We need 200 lower arms a year for a paint robot, each joining a shoulder drive to an elbow 900 mm above it. With y = 0 in the arm's middle plane, the drive's output face is at y = 112 (100 mm pilot 8 high, six M16 on a 150 circle, one 12 mm dowel), and the elbow turns in two 32008 taper bearings between ears whose inner faces are at y = ±84. A crank turns on the shoulder axis too: its hub, 200 mm across, fills y = -112 to 20, its 40 mm web reaches out 346 mm, and it swings from 35° to 145° from the arm, where buffers on M12 studs must stop it from 1° beyond each end, one against the web at 34°, the other at 146° against a lug 60 mm wide that fills y = -42 to 20, reaches out 200 mm and stands 170° round from the web, counted on the side away from the arm; a 65 × 100 × 18 ball bearing from y = 26 supports one on the other. The drive peaks at 3,900 N m, the elbow carries 80 kg and up to 17 kN along the arm, and hoses and a conduit are guided up the outside in paint mist. The turret that holds the drive stops the arm too: one buffer meets it at the front, at y = 80 and 168 mm from the shoulder axis, and another at the back, 335 mm up. A 16 mm pin from the turret locks it, 156 mm from that axis and 106° round from the arm on the crank's side.

The arm must be stiff in bending and twist yet light, since it swings with everything above it. A hollow A356 casting does that: a box 160 mm wide, tapering from 164 to 132 mm deep, with 7 mm walls.

Below, the box opens into a fork so that the crank can swing through. One leg runs down beside the crank's hub to the drive. Its six M16 each carry 3,900 / (6 × 0.075) = 8.7 kN sideways, held by clamping, in threads 39 mm long. The dowel enters a radial slot, because the pilot already centres the arm.

The two buffers for the crank screw into 22 mm walls in the fork's crotch. 

The cores stand in the fork and in three side slots, 120 × 26 mm, which thin plates close afterwards. Reamed 8 mm holes locate the casting for boring from both sides. Two of them pierce the 7 mm wall at y = 80, clear of those plates, and left open they would let paint mist into the box: each is closed after machining with an 8 mm press-in plug, bedded in sealant, whose head keeps it from going through. A grease port feeds the room between the elbow's bearings.

The part in CadQuery (millimetres):

```python
"""Lower arm."""

import math
import cadquery as cq

ARM_LENGTH, CRANK_RADIUS = 900, 300
ARM_LEAN = 20
LINKAGE_OPEN = (35, 145)
ELBOW_RANGE = tuple(90 + ARM_LEAN - angle for angle in LINKAGE_OPEN[::-1])
OVERRUN = 1  # degrees from the end of a range to its buffer
DRAFT = 1.2
STOCK = 3
LEAD_IN = 0.5
SEAT_GRIP, CUP_GRIP = 0.01, 0.06  # at a bearing's ring, which a shoulder locates, or a key; round a taper bearing's cup
DOWEL_SLIDE = 3  # of two fits that locate a piece, the second is a slot: so much longer than it is wide, along the line to the first
PITCH = {6: 1}
GREASE_THREAD = (10, 1)
TOOLING_HOLE, TOOLING_SINK, DRILL_POINT = 8, (15, 5), 118  # fitted screws through reamed holes locate and hold a casting in its fixture; under a face that is milled, their heads are sunk
BUFFER_LENGTH = {"Short": 40}
BUFFER_STUD = 12
HUB_FACE, HUB_PILOT, HUB_PCD = 112, (100, 9), 150
LUG_WIDTH = 60
LUG_LENGTH = 200
STRIKE_R = 168
ARM_EAR = 106
CRANK_LUGS = (90, 170)
BROW_AT = 335
CROTCH_BUFFER_Y, WEB_STRIKE, CROTCH_WALL = -10, 160, 22  # the elbow's two buffers sit in the arm's fork
LOCK_PIN, LOCK_R = 16, 156  # a pin through the turret's side holds arm or crank at its zero, and while its drive's belt is off
HUB_DOWEL, HUB_DOWEL_ANGLE = (12, 30), 30  # it stands in the reducer's output, and clocks arm or crank by a radial slot
ARM_OUTLINE = [(8, 0, 82), (-2, ARM_LENGTH, 66)]
ARM_HALF, ARM_WALL, ARM_PARTING, ARM_HUB_R, ARM_LEG, ARM_LEG_TOP, ARM_SLOT, ARM_ARCH = 80, 7, 55, 102, 26, 210, -46, 114
CORE_SLOT, CORE_PLATE, CORE_SCREWS, CORE_PLATES = (120, 26), (170, 46), 148, [(-18, -1, 480), (0, 1, 360), (0, 1, 620)]
HOSE_BOSS_Z = 760
CLIP_Z = 645
CLIP_Y = 58
GUIDE = (34, 42, 46)
GUIDE_FOOT = (68, 5)
GUIDE_SCREWS = 52
SUPPORT_BEARING = (65, 100, 18)
CRANK_ROOT_R = 88
EYE_R = 46
ELBOW_BEARING = (40, 68, 19)
ELBOW_CUP_Y = 52
X, Y, Z = cq.Vector(1, 0, 0), cq.Vector(0, 1, 0), cq.Vector(0, 0, 1)
SLOPE = math.tan(math.radians(DRAFT))


def spot(at, way, across=None):
    """A place whose z points along way."""
    return cq.Plane(at, across or (X if abs(way.x) < 1e-9 else Y), way)


def polar(radius, angle):
    return radius * math.cos(math.radians(angle)), radius * math.sin(math.radians(angle))


def outward(a, b):
    """The angle of the normal of the tangent from circle a to circle b, going round anticlockwise."""
    return math.degrees(math.atan2(b[1] - a[1], b[0] - a[0]) - math.acos((a[2] - b[2]) / math.dist(a[:2], b[:2])))


def hull(work, circles, inset=0):
    """Draws a band round circles (x, y, radius), listed anticlockwise."""
    neighbours = zip(circles[-1:] + circles[:-1], circles, circles[1:] + circles[:1])
    for k, (before, this, after) in enumerate(neighbours):
        x, y, radius = this
        angle = outward(before, this)
        half = (outward(this, after) - angle) % 360 / 2
        start, middle, end = [(x + dx, y + dy) for dx, dy in (polar(radius - inset, angle + i * half) for i in range(3))]
        work = work.lineTo(*start) if k else work.moveTo(*start)
        work = work.threePointArc(middle, end)
    return work.close()


def rounded(width, height, radius, x=0, y=0):
    return [(x + i * (width / 2 - radius), y + j * (height / 2 - radius), radius) for i, j in ((1, 1), (-1, 1), (-1, -1), (1, -1))]


def oblong(length, width, x=0, y=0):
    return [(x + i * (length - width) / 2, y, width / 2) for i in (1, -1)]


def lift(place, circles, z0, z1, draft=0, inset=0):
    """Extrudes a band on a place from z0 to z1; with draft it narrows on the way."""
    return hull(cq.Workplane(place).workplane(offset=z0), circles, inset).extrude(z1 - z0, taper=draft)


def slab(circles, y0, y1, draft=0, inset=0):
    """The same for a band drawn as seen from the side (x, z), from y0 to y1."""
    return lift(cq.Plane.named("XZ"), circles, -y0, -y1, draft, inset)


def both_ways(circles, parting, y0, y1, inset=0):
    return slab(circles, parting, y0, DRAFT, inset).union(slab(circles, parting, y1, DRAFT, inset))


def rod(d, y0, y1, z=0):
    return cq.Workplane("XZ", origin=(0, y0, z)).circle(d / 2).extrude(y0 - y1)


def seat(d, mouth, floor, z=0):
    """A machined bore along y with a lead-in at its mouth."""
    s = math.copysign(1, floor - mouth)
    return (
        cq.Workplane("XY", origin=(0, 0, z))
        .polyline([(0, mouth - s), (d / 2 + LEAD_IN, mouth - s), (d / 2 + LEAD_IN, mouth), (d / 2, mouth + s * LEAD_IN), (d / 2, floor), (0, floor)])
        .close()
        .revolve(360, (0, 0), (0, 1))
    )


def drill(place, points, d, depth):
    """Drills into the face on which a place stands."""
    return cq.Workplane(place).workplane(offset=1).pushPoints(points).circle(d / 2).extrude(-depth - 1)


def flank(a, b, along, y, parting):
    """A place on the drafted flank of a slab, between its circles a and b: x along the flank, z out of it."""
    nx, nz = polar(1, outward(a, b))
    out, run, side = cq.Vector(nx, 0, nz), cq.Vector(-nz, 0, nx), math.copysign(1, y - parting)
    at = cq.Vector(a[0], y, a[1]) + out * (a[2] - abs(y - parting) * SLOPE) + run * along
    return spot(at, (out + Y * (side * SLOPE)).normalized(), run)


def lug_face(angle):
    """Where a buffer meets the leading flank of a lug that points along angle: z out of the flank."""
    run, out = (cq.Vector(x, 0, z) for x, z in (polar(1, angle), polar(1, angle + 90)))
    return spot(run * STRIKE_R + out * (LUG_WIDTH / 2), out, run)


def swing(v, angle):
    """Turns a vector about y."""
    c, s = polar(1, angle)
    return cq.Vector(v.x * c + v.z * s, v.y, v.z * c - v.x * s)


def buffer_seat(face, size, angle):
    """The seat of the buffer whose tip touches a face of the crank, swung by angle."""
    out = (face.zDir - Y * face.zDir.y).normalized()
    return spot(swing(face.origin + out * BUFFER_LENGTH[size], angle) + Y * CROTCH_BUFFER_Y, swing(out * -1, angle))


ALONG_Y = cq.Plane((0, 0, 0), X, Y)
HUB = cq.Plane((0, HUB_FACE, 0), X, Y)
CLIP = flank(ARM_OUTLINE[1], ARM_OUTLINE[0], ARM_LENGTH - CLIP_Z, CLIP_Y, ARM_PARTING)
EAR_ANGLE, LUG_ANGLES, CRANK_WEB = 90 + ARM_EAR, [180 + angle for angle in CRANK_LUGS], [(0, 0, CRANK_ROOT_R), (-CRANK_RADIUS, 0, EYE_R)]
BROW_FACE = flank(*ARM_OUTLINE, BROW_AT, 0, ARM_PARTING)
CROTCH = [  # in the arm's frame: rear, front
    buffer_seat(lug_face(LUG_ANGLES[1]), "Short", ELBOW_RANGE[0] - OVERRUN - ARM_LEAN),
    buffer_seat(flank(*CRANK_WEB, WEB_STRIKE, 0, 0), "Short", ELBOW_RANGE[1] + OVERRUN - ARM_LEAN),
]
ARM_HUB_HOLLOW = (ARM_HUB_R - 16, 50, ARM_HALF - ARM_WALL)  # radius, and from y to y
HOSE_BOSS = spot(cq.Vector(0, HUB_FACE, HOSE_BOSS_Z), Y, Z)
GUIDE_POINTS = [(s * GUIDE_SCREWS / 2, 0) for s in (1, -1)]
ARM_NIPPLE = flank(*ARM_OUTLINE, ARM_LENGTH - 4, 0, ARM_PARTING)  # it feeds the room between the elbow's bearings
ARM_HUB_WAY, ARM_TOP_WAY = 84, 56  # the cored holes behind the seats
SUPPORT_FLOAT = 1  # the two reducers locate arm and crank, so the bearing between them finds its own depth


def under_crotch(y0, y1, by=0):
    """The space below the seats of the elbow's two buffers, which meet in a vee; with by, below the inside of their walls."""
    (a, u), (b, v) = ((complex(p.x, p.z), complex(-n.z, n.x)) for p, n in [(at.origin - at.zDir * by, at.zDir) for at in CROTCH])
    tip = a + u * ((b - a) / v).imag / (u / v).imag
    corners = (tip, tip + 250 * u, tip + 250 * u - 500j, tip - 250 * v - 500j, tip - 250 * v)
    return cq.Workplane("XZ", origin=(0, y0, 0)).polyline([(p.real, p.imag) for p in corners]).close().extrude(y0 - y1)


leg, inner = ARM_LEG - STOCK, ARM_HALF - ARM_WALL

body = both_ways(ARM_OUTLINE, ARM_PARTING, -ARM_HALF, ARM_HALF).faces("<Y or >Y").edges().fillet(9)
body = body.union(both_ways([(0, 0, ARM_HUB_R), (7, ARM_LEG_TOP, 62)], ARM_PARTING, leg, HUB_FACE + STOCK))
arch = leg + ARM_HALF + 1
body = body.cut(cq.Workplane(obj=cq.Solid.makeCone(ARM_ARCH, ARM_ARCH + arch * SLOPE, arch, cq.Vector(0, leg, 0), cq.Vector(0, -1, 0))))  # round the crank's hub
body = body.cut(
    cq.Workplane("YZ")
    .polyline([(HUB_FACE + STOCK + 1, 120), (ARM_HALF, 265), (ARM_HALF, 300), (HUB_FACE + STOCK + 1, 300)])
    .close()
    .extrude(150, both=True)
)
ear = both_ways(rounded(LUG_LENGTH - 60, LUG_WIDTH, 10, LUG_LENGTH / 2 + 30), ARM_PARTING, 40, HUB_FACE + STOCK)
body = body.union(ear.rotate((0, 0, 0), (0, -1, 0), EAR_ANGLE))  # the ear that meets the shoulder's front buffer
body = body.union(lift(HOSE_BOSS, rounded(GUIDE_FOOT[0] + 10, GUIDE[1] + 6, 12), ARM_HALF - 1 - HUB_FACE, STOCK, 5))

room = (
    both_ways(ARM_OUTLINE, ARM_PARTING, -inner, inner, ARM_WALL)
    .cut(cq.Workplane("XY", origin=(0, 0, ARM_LENGTH - 55)).box(400, 400, 200, centered=(True, True, False)))
    .faces("<Y or >Y")
    .edges()
    .fillet(6)
)
room = room.cut(under_crotch(-ARM_HALF, ARM_HALF, CROTCH_WALL))
room = room.cut(lift(CLIP, rounded(GUIDE_FOOT[0] + 6, 30, 12), -ARM_WALL - 5, 0))
room = room.cut(lift(BROW_FACE, rounded(130, 2 * ARM_HALF, 10), 0, -18, 20))  # behind the place that the rear buffer strikes
for x, side, z in CORE_PLATES:
    upright = spot(cq.Vector(x, 0, z), Y * side, Z)
    room = room.cut(lift(upright, rounded(*CORE_PLATE, 10), inner - 4, inner + 1))
    room = room.union(lift(upright, oblong(*CORE_SLOT), inner - 5, ARM_HALF + 1))

hollow = slab([(0, 0, ARM_HUB_HOLLOW[0]), (6, ARM_LEG_TOP + 30, 60)], *ARM_HUB_HOLLOW[1:]).faces("<Y or >Y").edges().fillet(5)

# the crank swings in this slot; the near wall runs on past it
fork = (
    slab(ARM_OUTLINE, -inner, ARM_SLOT, inset=ARM_WALL + 3)
    .union(slab(ARM_OUTLINE, ARM_SLOT, leg, inset=-ARM_WALL))
    .intersect(under_crotch(-ARM_HALF, ARM_LEG))
)

casting = (
    body.cut(room)
    .cut(hollow)
    .cut(fork)
    .cut(rod(ARM_HUB_WAY, 0, HUB_FACE + STOCK))
    .cut(rod(ARM_TOP_WAY, -ARM_HALF, ARM_HALF, ARM_LENGTH))
)

arm = (
    casting.cut(cq.Workplane("XZ", origin=(0, HUB_FACE, 0)).rect(1000, 3000).extrude(-20))
    .cut(rod(2 * ARM_HUB_R + 10, 0, ARM_LEG))
    .cut(seat(HUB_PILOT[0], HUB_FACE, HUB_FACE - HUB_PILOT[1]))
    .cut(seat(SUPPORT_BEARING[1] - SEAT_GRIP, ARM_LEG, ARM_LEG + SUPPORT_BEARING[2] + SUPPORT_FLOAT))
)
for side in (1, -1):
    arm = arm.cut(seat(ELBOW_BEARING[1] - CUP_GRIP, side * ARM_HALF, side * ELBOW_CUP_Y, ARM_LENGTH))

pin, tooling = polar(LOCK_R, -EAR_ANGLE), polar(125, -EAR_ANGLE)
holes = [
    (HUB, [polar(HUB_PCD / 2, 60 * k) for k in range(6)], 16, HUB_FACE - ARM_HUB_HOLLOW[2] + 1),
    (HOSE_BOSS, GUIDE_POINTS, 6, 14),
    (HOSE_BOSS, GUIDE_POINTS, 6 - PITCH[6], 14 + 3 * PITCH[6]),  # the drill that goes ahead of the tap
    (CLIP, GUIDE_POINTS, 6, ARM_WALL + 6),
    (HUB, [pin], LOCK_PIN, 25),
    (HUB, [pin], LOCK_PIN - 0.5, 25.5),  # the drill that goes ahead of the reamer
    (spot(cq.Vector(CORE_PLATES[0][0], ARM_HALF, CORE_PLATES[0][2]), Y, Z), [(25, 0), (-25, 0)], TOOLING_HOLE, ARM_WALL + 1),  # these two open into the box, and are plugged after machining
    (HUB, [tooling], TOOLING_HOLE, HUB_FACE - 40 + 1),
    (HUB, [tooling], *TOOLING_SINK),
    (ARM_NIPPLE, [(0, 0)], GREASE_THREAD[0], 41),
]
holes += [(spot(cq.Vector(x, side * ARM_HALF, z), Y * side, Z), [(CORE_SCREWS / 2, 0), (-CORE_SCREWS / 2, 0)], 5, ARM_WALL + 5) for x, side, z in CORE_PLATES]
holes += [(at, [(0, 0)], BUFFER_STUD, CROTCH_WALL + 1) for at in CROTCH]
for hole in holes:
    arm = arm.cut(drill(*hole))

# a pointed sink ends in its drill's cone
sink_r = TOOLING_SINK[0] / 2
point = cq.Solid.makeCone(sink_r, 0, sink_r / math.tan(math.radians(DRILL_POINT / 2)), HUB.toWorldCoords((*tooling, -TOOLING_SINK[1])), cq.Vector(0, -1, 0))
arm = arm.cut(cq.Workplane(obj=point))

# a slot as wide as its dowel; it points toward the fit that locates the piece
slot_depth = HUB_DOWEL[1] / 2 + 1
arm = arm.cut(
    cq.Workplane(ALONG_Y)
    .workplane(offset=HUB_FACE - slot_depth)
    .center(*polar(HUB_PCD / 2, HUB_DOWEL_ANGLE))
    .slot2D(HUB_DOWEL[0] + DOWEL_SLIDE, HUB_DOWEL[0], HUB_DOWEL_ANGLE)
    .extrude(slot_depth + 1)
)

result = arm
```
